At each end of a moving table a steel seal band, 106 wide, slopes from z 69 down to the deck. We want a cap that covers this slope and carries the shoe that lays the band down. Origin: the table's end face, centreline, machine bed.

The table's end is 134 wide, z 61 to 78. It has M5 threads at x ±60, z 70.3. Each screw, with an 8.5 mm head, clamps a steel sleeve, 7 mm outside with a 9 mm flange, underside at 26. A 1 mm O-ring under it presses on your cap with 45 N.

The band leaves the table over rollers that stand 3 mm out of its end. Their shaft, 113 long, lies in a slot that is open at the end face, 4 wide at z 64.5; your cap must keep it in.

The shoe is an acetal bar, 104 x 5 x 8.2, with 3.2 mm holes at x ±30, z 63.8. The deck is at z 58. At the end stop 40 mm remain before the next housing; the bumper then gives about 6. Chips and grease; 6,000 a year.

The sleeves take the screws' load, so the cap can be plastic. PBT-GF30 stays stiff and tolerates grease, and 6,000 a year pay for a mould.

The 40 mm of room less 6 mm of bumper travel and 1 mm of clearance leaves 33, which is the cap's length. Its underside is at z 60.5, 2.5 mm above the deck. A hood with 2.2 mm walls follows the band's slope and blends into an ear at each side, where the screw sits. Outside it is drafted 1.2°, as it leaves the mould along the travel.

In each ear a 9.8 mm sink, 7.8 deep, hides the screw head. At its floor a ledge 1.8 mm thick takes the O-ring's push. The sleeve passes through with 0.1 to 0.2 mm of play. Beside each ear's hollow a 1 mm rib, at x ±55, crosses the slot in the table's end and keeps the roller shaft in.

Two 3 mm pegs on the front wall hold the shoe. Their ends are heat-staked into 6 mm heads, which saves screws in a place that no driver reaches once the cap is on.

CAD program (CadQuery, mm):

```python
"""Table cap. With the shoe on, the pegs' tails are staked down to round heads."""

import math

import cadquery as cq

CAP_L = 33  # a cap on each end of the table
LEDGE_Z = 44.5
LIP_Z = 53.5
CAST_R, SMALL_R = 0.8, 0.5  # inside corners
TABLE_X = 67
CAP_Z0, CAP_Z1 = 60.5, 77.8
CAP_FOOT_R, CAP_TOP_R = 1.6, 2
CAP_DRAFT, CAP_EDGE = 1.2, 0.8
CAP_WALL = 2.2
CAP_NOSE_Y = CAP_L - 0.5
CAP_ROOM_X, CAP_ROOM_Y = 54.5, CAP_NOSE_Y - CAP_WALL
CAP_RIB_T, CAP_CORE_DRAFT, CAP_R = 1, 0.6, 0.6  # the rib that shuts the roller shaft's slot, the draft inside, and the inside corners
HOOD_LINE = [(CAP_NOSE_Y, LEDGE_Z), (CAP_NOSE_Y, 73.5, 7), (14, 76.6, 40), (-1, 77)]  # (y, z, radius), up the nose and back to the table
HOOD_X, HOOD_FLANK, HOOD_BLEND = 47, 35, 8  # where it rises to an ear, at what angle and radius
CAP_SCREW_X, CAP_SCREW_Z, CAP_SINK_D, CAP_SINK = 60, 70.3, 9.8, 7.8
CAP_SEAT = 1.8
CAP_LEDGE_Y = CAP_L - CAP_SINK
CAP_BOSS_D = 12.3
CAP_GATE_W, CAP_GATE_T = 6, 1.4  # a pad under the nose, where the gate is cut off
SLEEVE_D = 7
SLEEVE_PLAY = 0.1
SHOE_T = 5
PEG_X, PEG_Z, PEG_D, PEG_L = 30, 63.8, 3, 10  # as moulded
PEG_HEAD_D, PEG_HEAD_H = 6, 2  # as staked over the shoe


def cone(d0, d1, y0, y1, x, z):
    """A tapered boss or core along y: d0 across at y0, d1 at y1."""
    way = cq.Vector(0, 1 if y1 > y0 else -1, 0)
    return cq.Workplane(obj=cq.Solid.makeCone(d0 / 2, d1 / 2, abs(y1 - y0), cq.Vector(x, y0, z), way))


def cored(d, y1, radius):
    """A round room at the near screw, from its mouth at the cap's front to its floor at y1, where the corner is rounded."""
    floor_d = d - 2 * (CAP_L - y1) * math.tan(math.radians(CAP_CORE_DRAFT))
    return cone(d, floor_d, CAP_L, y1, CAP_SCREW_X, CAP_SCREW_Z).faces("<Y").edges().fillet(radius)


def bar(d, y0, y1, x, z):
    """A peg or bore along y."""
    return cq.Workplane("XZ", origin=(x, y1, z)).circle(d / 2).extrude(y1 - y0)


def seams(body, *parts):
    """The edges of the body where its parts meet, which none of the parts has alone."""
    old = cq.Compound.makeCompound([e for part in parts for e in part.edges().vals()])
    return body.edges().filter(
        lambda e: cq.Vertex.makeVertex(*e.positionAt(0.5).toTuple()).distance(old) > 0.001
    )


def hood_saddle(depth):
    """The hollow between a cap's ears, whose floor is the hood; sunk by a wall's depth, it gives the hood's underside."""
    path = cq.Workplane("YZ").moveTo(*HOOD_LINE[0])
    for before, corner, after in zip(HOOD_LINE, HOOD_LINE[1:-1], HOOD_LINE[2:]):
        at = cq.Vector(*corner[:2])
        back = (cq.Vector(*before[:2]) - at).normalized()
        ahead = (cq.Vector(*after[:2]) - at).normalized()
        reach = corner[2] / math.tan(back.getAngle(ahead) / 2)
        start, end = at + back * reach, at + ahead * reach
        path = path.lineTo(start.x, start.y).tangentArcPoint((end.x, end.y), relative=False)
    path = path.lineTo(*HOOD_LINE[-1])

    y, flank = CAP_NOSE_Y - depth, math.radians(HOOD_FLANK)
    top_x = HOOD_X + (TABLE_X - HOOD_X) * math.cos(flank)
    top_y = y + (TABLE_X - HOOD_X) * math.sin(flank)
    section = (
        cq.Sketch()
        .polygon([(HOOD_X, y), (top_x, top_y), (-top_x, top_y), (-HOOD_X, y), (HOOD_X, y)])
        .vertices("<Y")
        .fillet(HOOD_BLEND)
    )
    return (
        cq.Workplane("XY", origin=(0, 0, LEDGE_Z))
        .placeSketch(section)
        .sweep(path, transition="transformed")
    )


def saddled(block, depth):
    """The block with the saddle cut from it, and the rims rounded along the ears."""
    saddle = hood_saddle(depth)
    return (
        seams(block.cut(saddle), block, saddle)
        .filter(lambda e: e.positionAt(0.5).y > 0.1 and e.positionAt(0.5).z > CAP_Z0 + 1)
        .fillet(SMALL_R)
    )


def cap_room(x0, x1):
    """A hollow from the table to the cap's front wall, open beneath."""
    roof = CAP_Z1 - CAP_WALL
    section = cq.Sketch().rect(roof - LIP_Z, x1 - x0).vertices().fillet(2 * CAP_R)
    return (
        cq.Workplane("ZX", origin=((x0 + x1) / 2, 0, (LIP_Z + roof) / 2))
        .placeSketch(section)
        .extrude(CAP_L - CAP_WALL, taper=CAP_CORE_DRAFT)
    )


def hood_room():
    """Under the hood, round the band's slope; the screws' bosses bulge into it."""
    block = cap_room(-CAP_ROOM_X, CAP_ROOM_X)
    near = cored(CAP_BOSS_D, CAP_LEDGE_Y - CAP_SEAT, CAP_SEAT)
    far = near.mirror("YZ")
    room = (
        seams(block.cut(near).cut(far), block, near, far)
        .filter(lambda e: e.positionAt(0.5).y < CAP_ROOM_Y)
        .fillet(2 * CAP_R)
    )
    room = room.faces(">Y").edges().fillet(CAST_R)
    return saddled(room, CAP_WALL)


def ear_room():
    """Between the rib and the side wall of the near ear; the screw's boss hangs from its roof."""
    seat = CAP_LEDGE_Y - CAP_SEAT
    block = cap_room(CAP_ROOM_X + CAP_RIB_T, TABLE_X - CAP_WALL)
    boss = (
        cq.Workplane("XZ", origin=(CAP_SCREW_X, CAP_L, (CAP_Z1 + CAP_SCREW_Z) / 2))
        .slot2D(CAP_Z1 - CAP_SCREW_Z + CAP_BOSS_D, CAP_BOSS_D, 90)
        .extrude(CAP_L - seat, taper=CAP_CORE_DRAFT)
        .faces("<Y")
        .edges()
        .fillet(CAP_SEAT)
    )
    room = block.cut(boss)
    corners = room.faces(">Y").edges().vals() + seams(room, block, boss).vals()
    return room.newObject(corners).fillet(CAP_R)


def table_cap_moulding():
    """A hood over the band's slope, blended into two ears; it is drawn from its mould along y."""
    section = (
        cq.Sketch()
        .rect(CAP_Z1 - CAP_Z0, 2 * TABLE_X)
        .vertices("<X")
        .fillet(CAP_FOOT_R)
        .reset()
        .vertices(">X")
        .fillet(CAP_TOP_R)
    )
    cap = (
        cq.Workplane("ZX", origin=(0, 0, (CAP_Z0 + CAP_Z1) / 2))
        .placeSketch(section)
        .extrude(CAP_L, taper=CAP_DRAFT)
        .faces(">Y")
        .edges()
        .fillet(CAP_EDGE)
    )
    cap = saddled(cap, 0)

    ear = ear_room()
    cap = cap.cut(hood_room()).cut(ear).cut(ear.mirror("YZ"))

    sleeve = cone(SLEEVE_D + SLEEVE_PLAY, SLEEVE_D + 2 * SLEEVE_PLAY, CAP_LEDGE_Y - CAP_SEAT, CAP_LEDGE_Y, CAP_SCREW_X, CAP_SCREW_Z)
    sink = cored(CAP_SINK_D, CAP_LEDGE_Y, SMALL_R)
    for tool in (sleeve, sink):
        cap = cap.cut(tool).cut(tool.mirror("YZ"))

    # pegs for the shoe
    near, far = [cone(PEG_D, PEG_D - 0.2, CAP_ROOM_Y + 0.5, CAP_ROOM_Y - PEG_L, s * PEG_X, PEG_Z) for s in (1, -1)]
    cap = seams(cap.union(near).union(far), cap, near, far).fillet(CAP_R)

    gate = cq.Workplane("XY", origin=(0, CAP_ROOM_Y + CAP_GATE_T / 2, CAP_Z0)).box(
        CAP_GATE_W, CAP_GATE_T, CAP_WALL, centered=(True, True, False)
    )
    return cap.union(gate)


y, dome = CAP_ROOM_Y - SHOE_T, PEG_HEAD_D**2 / 8 / PEG_HEAD_H + PEG_HEAD_H / 2
cap = table_cap_moulding()
for x in (PEG_X, -PEG_X):
    head = (
        cq.Workplane("XZ", origin=(x, y - PEG_HEAD_H + dome, PEG_Z))
        .sphere(dome)
        .intersect(bar(2 * PEG_HEAD_D, y - PEG_L, y, x, PEG_Z))
    )
    cap = cap.cut(bar(PEG_HEAD_D, y - PEG_L, y, x, PEG_Z)).union(head)

result = cap
```
